Datum: underside of the neck, in line with the front edge of the box's rim, at its middle; X across, Y rearward, Z up.

- Joins a motor's leads to its supply.
- Bracket below: seat X ±58, Y -1 to 52; M6 at (±43, 7) and (±20, 43); M8 earth stud at (37, 41); lead opening 66 by 23 at (0, 20). A 3 mm foam gasket lies between.
- Fan housing below: radius 131 about an axis 159 under the datum; its flange reaches Z -4 up to Y 56.
- Inside: six-stud block on two M5, 146 apart; fan terminals on two M3, 44 apart; signal board on four M3, 43 by 31; M6 earth screw.
- Entries: M50 gland right; M16 gland and M20 receptacle left; M16 elbow below. All have lock nuts.
- Lid: four M5 at 197 by 163.
- Room: 230 wide, 190 long, 100 high.
- Die casters: A380, walls up to 7 mm. 2,000 a year.

So many mounts at different heights suit a die casting, here in A380 with 3 mm walls. It opens upward with 1.5 degrees of draft. The pad round the M50 entry has its face at X 104 at the rim, which makes it 7 mm thick, the casters' limit. Flush with the lid's bosses, at X 104.5, it would be 7.5 mm thick, 0.5 over.

The box is 200 by 166. Over the neck its floor is a shelf; behind Y 64 it drops to Z -19, which clears the fan housing by 9 mm and gives the studs and lugs their depth. The front wall is notched over the front two neck screws, so they are reached from outside. A sloping hood inside the notch covers the leads. Collars 2 high under the neck stop the gasket at two thirds of its thickness.

The M50 entry is cast by a slide. Its step lies parallel to the leaning wall, so the lock nut bears flat. The two left holes are drilled square to their wall for the same reason.

A 2 mm partition keeps the signal board apart from the power leads. The lid's screws go into corner bosses outside the sealed room.

The model, in CadQuery:

```python
"""Terminal box."""

import math
import cadquery as cq

INNER_DRAFT = 1.5
PITCH = {3: 0.5, 4: 0.7, 5: 0.8, 6: 1, 8: 1.25, 10: 1.5, 12: 1.75}
CLEARANCE = {3: 3.4, 4: 4.5, 5: 5.5, 6: 6.6, 8: 9, 10: 11}
GASKET = 2
NECK_COLLAR_R = 6
BOX_HALF, BOX_LENGTH, BOX_WALL, BOX_CORNER_R, BOX_INNER_R = 100, 166, 3, 9, 11
CORNER_RIB_R, CORNER_RIB_INSET = 4, 3.5
BOX_RIM, BOX_SHELF, BOX_BOTTOM, BOX_STEP = 60, 14, -19, 64
BOX_FLOOR = BOX_BOTTOM + BOX_WALL
NOTCH_HALF, NOTCH_DEPTH = 66, 25
NECK_HALF, NECK_FRONT, NECK_BACK, NECK_FLANGE = 58, -1, 56, 5
SLOPE_HALF, SLOPE_FOOT, SLOPE_TOP = 34.5, 10.5, 39
NECK_SCREWS = [(-43, 7), (43, 7), (-20, 43), (20, 43)]  # the front two, in the notch, then the rear two, inside the box
ENTRY_Y, ENTRY_Z, ENTRY_D, ENTRY_PAD, ENTRY_PAD_LENGTH = 107, 21, 62, 104, 96  # the pad's wall is 7 thick, the casters' limit
ENTRY_THREAD = 50
ENTRY_PLAY = 0.5
ENTRY_HOLE = ENTRY_THREAD + ENTRY_PLAY
FEED, FEED_THREAD = (50, 35), 16  # the fan's supply: Y and Z on the left wall, over the shelf
FEEDBACK = (137, 26)
FEEDBACK_THREAD = 20
LID_SCREW_X, LID_SCREW_GAP, LID_BOSS_R, LID_BOSS_HEIGHT, LID_THREAD = 98.5, 163, 6, 18, 11
POST_TOP = -6
BLOCK_X = 12
BLOCK_Y = 144
BLOCK_SCREW_X = 73
EARTH_STUD = (37, 41)
EARTH_COLLAR_R = 7
EARTH = (50, 78)
EARTH_TOP = 0
PARTITION_X, PARTITION_END, PARTITION_THICK, PARTITION_TOP = -50.5, 109, 2, 16  # parts the signal board from the power leads, and ends 5 before their bare lugs
STRIP = (83, 36)
STRIP_TOP = 26
STRIP_SCREW_GAP = 44
GLAND = (80, 92)
GLAND_HOLE = 16.3
BOARD = (-74, 97)
BOARD_HOLES = [(-21.5, -15.5), (21.5, -15.5), (-21.5, 15.5), (21.5, 15.5)]
LID_SCREWS = [(i * LID_SCREW_X, j * LID_SCREW_GAP / 2) for i in (-1, 1) for j in (-1, 1)]
BOX_LID_SCREWS = [(x, BOX_LENGTH / 2 + y) for x, y in LID_SCREWS]
BLOCK_SCREWS = [(BLOCK_X + side * BLOCK_SCREW_X, BLOCK_Y) for side in (-1, 1)]
STRIP_SCREWS = [(STRIP[0], STRIP[1] + side * STRIP_SCREW_GAP / 2) for side in (-1, 1)]
BOARD_SCREWS = [(BOARD[0] - y, BOARD[1] + x) for x, y in BOARD_HOLES]
NECK_HOLES = [*[(p, 6, NECK_COLLAR_R) for p in NECK_SCREWS], (EARTH_STUD, 8, EARTH_COLLAR_R)]
BOX_POSTS = [(BLOCK_SCREWS, 5, 10, POST_TOP + 2), (STRIP_SCREWS, 3, 7.5, STRIP_TOP), (BOARD_SCREWS, 3, 7.5, POST_TOP), ([EARTH], 6, 13, EARTH_TOP)]
BOX_THREADS = [(BOX_LID_SCREWS, 5, LID_THREAD, BOX_RIM), *BOX_POSTS]


def downward(z):
    """The workplane at height z which faces down; its X runs against the box's."""
    return cq.Workplane(cq.Plane(origin=(0, 0, z), xDir=(-1, 0, 0), normal=(0, 0, -1)))


def rounded_rect(width, height, radius, center=(0, 0)):
    """A sketch of a rectangle with round corners."""
    return cq.Sketch().push([center]).rect(width, height).reset().vertices().fillet(radius).reset()


def tapped_hole(d, depth):
    """A blind thread down from z = 0; the tap drill goes two pitches deeper."""
    drill = d - PITCH[d]
    drill_depth = depth + 2 * PITCH[d]
    return (
        cq.Workplane("XZ")
        .polyline([
            (0, 0), (d / 2, 0), (d / 2, -depth), (drill / 2, -depth),
            (drill / 2, -drill_depth), (0, -drill_depth - 0.18 * drill),
        ])
        .close()
        .revolve(360, (0, 0, 0), (0, 1, 0))
    )


def side_wall(side, y, z):
    """The outward plane at a place on the box's right (1) or left (-1) wall, which leans by its draft."""
    lean = math.tan(math.radians(INNER_DRAFT))
    return cq.Plane(origin=(side * (BOX_HALF - (BOX_RIM - z) * lean), y, z), xDir=(0, 1, 0), normal=(side, 0, -lean))


ENTRY_SEAT, FEED_SEAT, FEEDBACK_SEAT = side_wall(1, ENTRY_Y, ENTRY_Z), side_wall(-1, *FEED), side_wall(-1, *FEEDBACK)
WALL_HOLES = [(FEED_SEAT, FEED_THREAD + ENTRY_PLAY), (FEEDBACK_SEAT, FEEDBACK_THREAD + ENTRY_PLAY)]


def box_notch():
    """The recess in the front wall over the neck's screws; it widens toward the rim."""
    return (
        downward(BOX_RIM)
        .placeSketch(rounded_rect(2 * NOTCH_HALF, 2 * NOTCH_DEPTH, 3))
        .extrude(BOX_RIM - NECK_FLANGE, taper=INNER_DRAFT)
    )


def box_step(grow):
    """What lies under the shelf in front of the deep part."""
    return (
        cq.Workplane("YZ", origin=(-2 * BOX_HALF, 0, 0))
        .polyline([
            (-10, BOX_SHELF + grow), (BOX_STEP + grow, BOX_SHELF + grow),
            (BOX_STEP + grow + 1, BOX_BOTTOM - 1), (-10, BOX_BOTTOM - 1),
        ])
        .close()
        .extrude(4 * BOX_HALF)
        .faces(">Z").edges(">Y").fillet(2 + grow)
    )


def box_room():
    """The inside of the box, round its posts."""
    half, front, back = NOTCH_HALF + BOX_WALL, BOX_WALL, NOTCH_DEPTH + BOX_WALL
    plan = (
        rounded_rect(2 * (BOX_HALF - BOX_WALL), BOX_LENGTH - 2 * BOX_WALL, BOX_INNER_R, (0, BOX_LENGTH / 2))
        .rect(2 * half, 2 * back, mode="s")
        .reset()
        .vertices(cq.selectors.BoxSelector((-half - 1, back - 1, -1), (half + 1, back + 1, 1)))
        .fillet(2 * BOX_WALL)
        .reset()
        .vertices(cq.selectors.BoxSelector((-half - 1, front - 1, -1), (half + 1, front + 1, 1)))
        .fillet(4)
        .reset()
    )
    room = downward(BOX_RIM).placeSketch(plan).extrude(BOX_RIM - BOX_FLOOR, taper=INNER_DRAFT)
    room = room.cut(box_step(BOX_WALL))

    length = NECK_BACK - NOTCH_DEPTH - 2 * BOX_WALL - 1.2
    room = room.union(
        downward(BOX_SHELF + BOX_WALL)
        .placeSketch(rounded_rect(2 * (NECK_HALF - BOX_WALL), length, 3, (0, NECK_BACK - BOX_WALL - length / 2)))
        .extrude(BOX_SHELF + BOX_WALL - NECK_FLANGE, taper=INNER_DRAFT)
    )

    for places, thread, _, top in BOX_POSTS:
        foot = BOX_FLOOR if top < BOX_SHELF else BOX_SHELF + BOX_WALL
        room = room.cut(
            cq.Workplane("XY", origin=(0, 0, foot))
            .pushPoints(places)
            .circle(thread + 0.5)
            .extrude(top - foot, taper=3)
        )

    height = PARTITION_TOP - BOX_FLOOR
    spread = 2 * height * math.tan(math.radians(INNER_DRAFT))
    return room.cut(
        cq.Workplane("XY", origin=(PARTITION_X, (BOX_STEP + 1 + PARTITION_END) / 2, BOX_FLOOR))
        .rect(PARTITION_THICK + spread, PARTITION_END - BOX_STEP - 1 + spread)
        .extrude(height, taper=INNER_DRAFT)
    )


def box_passage():
    """The way for the leads up through the neck, under the hood."""
    sections = [
        rounded_rect(2 * half, back - front, 1.5, (0, (front + back) / 2)).moved(cq.Location((0, 0, z)))
        for z, half, front, back in (
            (0, SLOPE_HALF - BOX_WALL, SLOPE_FOOT + 1, 35),
            (SLOPE_TOP - 1, SLOPE_HALF - BOX_WALL - 1.5, NOTCH_DEPTH + 4, 33.5),
        )
    ]
    return cq.Workplane("XY").placeSketch(*sections).loft()


def box_hood():
    """The sloping hood over the leads."""
    back = NOTCH_DEPTH + 2
    sections = [
        cq.Sketch().push([(0, (front + back) / 2)]).rect(2 * half, back - front).reset().moved(cq.Location((0, 0, z)))
        for z, half, front in (
            (NECK_FLANGE, SLOPE_HALF, SLOPE_FOOT),
            (SLOPE_TOP, SLOPE_HALF - 1.3, NOTCH_DEPTH + 1),
        )
    ]
    return cq.Workplane("XY").placeSketch(*sections).loft()


def box_pins():
    """Cored leads for the drilled and tapped holes."""
    down = cq.Vector(0, 0, -1)
    pins = cq.Workplane("XY")
    for place, thread, _ in NECK_HOLES:
        pins = pins.add(cq.Solid.makeCone(thread / 2 - 0.3, thread / 2 - 0.7, NECK_FLANGE + GASKET, cq.Vector(*place, NECK_FLANGE), down))
    for places, thread, depth, top in BOX_THREADS:
        for place in places:
            pins = pins.add(cq.Solid.makeCone(0.35 * thread, 0.25 * thread, depth, cq.Vector(*place, top), down))
    return pins


def box_entry():
    """The stepped hole for the supply cable's gland, which a slide forms; the step lies parallel to the wall's inside, where the lock nut bears."""
    start, out = ENTRY_SEAT.origin - cq.Vector(6, 0, 0), cq.Vector(1, 0, 0)
    recess = cq.Workplane(obj=cq.Solid.makeCone(ENTRY_D / 2 - 0.5, ENTRY_D / 2 + 0.1, 12, start, out))
    hole = cq.Workplane(obj=cq.Solid.makeCone(ENTRY_HOLE / 2 - 0.1, ENTRY_HOLE / 2 + 0.3, 12, start, out))
    outside = cq.Workplane(ENTRY_SEAT).rect(2 * ENTRY_D, 2 * ENTRY_D).extrude(20)
    return recess.intersect(outside).union(hole)


def box_casting():
    height = BOX_RIM - BOX_BOTTOM
    body = (
        downward(BOX_RIM)
        .placeSketch(rounded_rect(2 * BOX_HALF, BOX_LENGTH, BOX_CORNER_R, (0, BOX_LENGTH / 2)))
        .extrude(height, taper=INNER_DRAFT)
    )
    body = body.union(
        downward(BOX_RIM)
        .placeSketch(rounded_rect(12, ENTRY_PAD_LENGTH, 3, (-ENTRY_PAD + 6, ENTRY_Y)))
        .extrude(height, taper=INNER_DRAFT)
    )
    # A rib runs down each corner, under the boss for the lid's screw
    rib_x = BOX_HALF - CORNER_RIB_INSET
    ribs = [(x, y) for x in (-rib_x, rib_x) for y in (CORNER_RIB_INSET, BOX_LENGTH - CORNER_RIB_INSET)]
    body = body.union(downward(BOX_RIM).pushPoints(ribs).circle(CORNER_RIB_R).extrude(height, taper=INNER_DRAFT))
    body = body.cut(box_step(0))
    body = body.union(
        downward(BOX_RIM).pushPoints(BOX_LID_SCREWS).circle(LID_BOSS_R).extrude(LID_BOSS_HEIGHT, taper=INNER_DRAFT)
    )
    # Neck: flange, recess and the sloping hood over the leads
    body = body.union(
        downward(BOX_SHELF + 1)
        .placeSketch(rounded_rect(2 * NECK_HALF, NECK_BACK - NECK_FRONT, 4, (0, (NECK_FRONT + NECK_BACK) / 2)))
        .extrude(BOX_SHELF + 1, taper=INNER_DRAFT)
    )
    for (x, y), _, collar in NECK_HOLES:
        body = body.union(downward(0).moveTo(-x, y).circle(collar).extrude(GASKET, taper=3))
    body = body.cut(box_notch()).union(box_hood())
    body = body.cut(box_room()).cut(box_passage()).cut(box_pins()).cut(box_entry())
    return body.cut(
        cq.Workplane("XY", origin=(0, 0, BOX_BOTTOM))
        .moveTo(*GLAND)
        .circle(GLAND_HOLE / 2 + 0.15)
        .extrude(BOX_WALL, taper=3)
    )


part = box_casting()
for place, thread, _ in NECK_HOLES:
    part = part.cut(
        cq.Workplane("XY", origin=(0, 0, NECK_FLANGE))
        .moveTo(*place)
        .circle(CLEARANCE[thread] / 2)
        .extrude(-(NECK_FLANGE + GASKET))
    )
for places, thread, depth, top in BOX_THREADS:
    for x, y in places:
        part = part.cut(tapped_hole(thread, depth).translate((x, y, top)))
for seat, d in WALL_HOLES:
    part = part.cut(cq.Workplane(seat).circle(d / 2).extrude(-2 * BOX_WALL))

result = part
```
